- Joins the output of a small pan-tilt head to a robot's deck; the whole head stands on it.
- Datum: the pan axis, at the underside of the servo horn. The horn's arm points along +x.
- Horn: held from below by a 2 mm screw on the axis, with a 5.5 mm washer head, and a 1.7 mm screw at x = 8 mm. A driver must reach both.
- A keying plate round the horn is bolted on by two M4 screws at x = 0, 8 mm either side of the axis, with 3.2 mm nuts below.
- Deck: flat, square to the pan axis, at most 25 mm below the datum, with M4 holes on an 8 mm grid. Its nuts go on top.
- Loads: 0.15 N m about the pan axis, and a sideways knock of 8 N on the head, 67 mm above the datum.
- Dry indoor use; 3,000 a year.

The part needs two parallel faces, one for the horn and one for the deck, with open access between them. A channel gives that: an 18 mm flange above, a 10 mm foot below, 16 mm deep and 24 mm wide.

The foot stops 4 mm from the pan axis, so the 5.5 mm washer head passes it. Its row of three M4 holes lies 8 mm from the axis at 8 mm pitch, and the middle one is in line with the arm screw, so it doubles as the driver's way in. The 12 mm between the flanges takes both sets of nuts.

Walls are 2 mm. The foot's row of holes leaves a section of 11.7 × 2 mm (7.8 mm³), where the knock, 83 mm above the deck, gives 8 × 83 / 7.8 = 85 MPa, which 6063-T6 carries.

The foot's holes end 1.95 mm from the inside of the web. Bending sheet would distort them, so I saw slices from an extrusion and drill them.

CAD program (CadQuery, mm):

```python
"""Rear bracket. Extruded channel along z; the face that takes the horn lies on y = 0, with the pan axis through the origin and the web at +x. In use +y points down, to the deck."""

import cadquery as cq

GRID = 8
MARGIN = 4  # from an edge to the first row of holes
WIDTH = 24  # along z
M4_HOLE = 4.1
WALL = 2
CORNER_R = 2
ROOT_R = 0.5  # inside corners of the extrusion
REAR_DEPTH = 16
REAR_WEB = GRID + MARGIN + WALL  # from the pan axis to the outside of the web, with room for the mounting nuts
FOOT_EDGE = GRID - MARGIN
M2_CLOSE_HOLE = 2.05  # drilled; it locates its screw
ARM_SCREW_HOLE = 1.75
ARM_PITCH = 2
HORN_REACH = 10
ARM_SCREW_AT = HORN_REACH - ARM_PITCH  # in the arm's last hole

bracket = (
    cq.Workplane("XY", origin=(0, 0, -WIDTH / 2))
    .moveTo(-MARGIN, 0)
    .lineTo(REAR_WEB - CORNER_R, 0)
    .tangentArcPoint((CORNER_R, CORNER_R))
    .lineTo(REAR_WEB, REAR_DEPTH - CORNER_R)
    .tangentArcPoint((-CORNER_R, CORNER_R))
    .lineTo(FOOT_EDGE, REAR_DEPTH)
    .lineTo(FOOT_EDGE, REAR_DEPTH - WALL)
    .lineTo(REAR_WEB - WALL - ROOT_R, REAR_DEPTH - WALL)
    .tangentArcPoint((ROOT_R, -ROOT_R))
    .lineTo(REAR_WEB - WALL, WALL + ROOT_R)
    .tangentArcPoint((-ROOT_R, -ROOT_R))
    .lineTo(-MARGIN, WALL)
    .close()
    .extrude(WIDTH)
)

# corners of the foot
bracket = bracket.edges(
    cq.selectors.BoxSelector(
        (FOOT_EDGE - 0.5, REAR_DEPTH - 0.75 * WALL, -WIDTH),
        (FOOT_EDGE + 0.5, REAR_DEPTH - 0.25 * WALL, WIDTH),
    )
).fillet(CORNER_R)

horn_holes = (
    cq.Workplane("XZ")
    .pushPoints([(0, -GRID), (0, GRID)]).circle(M4_HOLE / 2)
    .pushPoints([(0, 0)]).circle(M2_CLOSE_HOLE / 2)
    .pushPoints([(ARM_SCREW_AT, 0)]).circle(ARM_SCREW_HOLE / 2)
    .extrude(-WALL)
)

foot_holes = (
    cq.Workplane("XZ", origin=(0, REAR_DEPTH, 0))
    .pushPoints([(GRID, -GRID), (GRID, 0), (GRID, GRID)])
    .circle(M4_HOLE / 2)  # mounting holes on the 8 mm grid; the middle one lets a driver reach the arm screw
    .extrude(WALL)
)

result = bracket.cut(horn_holes).cut(foot_holes)
```
